This plate closes the underside of a robot gripper's beam and joins its three blocks, which are 112 mm deep, 104 mm wide and together 504 mm long, with seams 58 mm either side of the centre. The blocks have M6 threads at 42, 75 and 135 mm from the centre on both sides, 44 mm off the long axis; two pneumatic slides sit on the plate's outer face from 145 mm outward, with M6 screws that go on into the blocks at 162 and 238 mm, and air and cable ports at 200 mm within 18 mm of the axis. A valve block with two M6 threads 40 mm apart hangs inside at the centre, each finger can push outward with 590 N at 248 mm below the plate, and both slides must lie in one plane; 400 are built a year.

One plate over the whole length does two jobs: it ties the blocks together and gives both slides a common flat seat. It is therefore laser-cut from ground 6061 tooling plate, 504 × 104 × 10 mm, which is flat as bought. Drilling and counterboring follow, then paint.

When a finger pushes outward, the seam opens at the top, where nothing ties the blocks, and the plate alone takes the bending: 590 N × 253 mm = 149 N m. That is 86 MPa in its full section at the seam and about 110 MPa across the counterbores beside it, against a yield of 240 MPa for 6061 in temper T6, which the plate must have.

When a finger pushes inward as hard, the blocks press together at the top of the seam and the plate pulls at the bottom. The pull is about 590 N × 370 / 117 = 1.9 kN, under 2 MPa in the plate's section at the seam.

Twelve M6 screws hold the blocks. Their heads are sunk 6 mm, flush with the outer face, with 4 mm of plate under them; the valve block's two screws are sunk likewise. The slides' eight screws pass through plain holes.

Two windows of 32 × 60 mm at 200 mm from the centre let hoses and plugs reach the slides' ports from inside the beam.

CAD program (FreeCAD, mm):

```python
"""Sole plate, drawn upside down: z = 0 lies against the blocks and the outer face is on top, at z = 10; x runs along the beam from its centre."""

import FreeCAD as App
import Part
from FreeCAD import Vector

CLEAR = {3: 3.4, 4: 4.5, 5: 5.5, 6: 6.6, 8: 9, 10: 11, 12: 13.5, 16: 17.5, 20: 22}  # ISO 273 medium
HEAD = {3: 5.5, 4: 7, 5: 8.5, 6: 10, 8: 13, 10: 16, 12: 18, 16: 24, 20: 30}  # ISO 4762


def corners(u, v):
    return [(u, v), (-u, v), (-u, -v), (u, -v)]


def oblong(u0, u1, v0, v1, height, r=0):
    box = Part.makeBox(u1 - u0, v1 - v0, height, Vector(u0, v0, 0))
    if r:
        upright = [e for e in box.Edges if e.BoundBox.ZLength > height / 2]
        box = box.makeFillet(r, upright)
    return box


def cleared(spots, size, depth, sunk=0):
    shapes = []
    for x, y in spots:
        shapes.append(Part.makeCylinder(CLEAR[size] / 2, depth, Vector(x, y, SOLE_T - depth)))
        if sunk:
            shapes.append(Part.makeCylinder((HEAD[size] + 1.5) / 2, sunk, Vector(x, y, SOLE_T - sunk)))
    return shapes


BEAM_HALF = 52
BEAM_END = 252
SOLE_T = 10
BLOCK_SOLE_HOLES = corners(42, 44)
BEAM_SOLE_HOLES = corners(30, 44)
BEAM_SLIDE_HOLES = corners(38, 44)
SOLE_WINDOWS = [oblong(x - 16, x + 16, -30, 30, SOLE_T, 8) for x in (-200, 200)]
SOLE_HOLES = cleared(BLOCK_SOLE_HOLES + [(s * (105 + u), v) for s in (1, -1) for u, v in BEAM_SOLE_HOLES], 6, SOLE_T, sunk=6)
SOLE_SLIDE_HOLES = cleared([(s * (200 + u), v) for s in (1, -1) for u, v in BEAM_SLIDE_HOLES], 6, SOLE_T)
SOLE_VALVE_HOLES = cleared([(-20, 0), (20, 0)], 6, SOLE_T, sunk=6)

sole = oblong(-BEAM_END, BEAM_END, -BEAM_HALF, BEAM_HALF, SOLE_T)
sole = sole.cut(SOLE_WINDOWS)
sole = sole.cut(SOLE_HOLES + SOLE_SLIDE_HOLES + SOLE_VALVE_HOLES)

result = sole.removeSplitter()
Part.show(result)
```
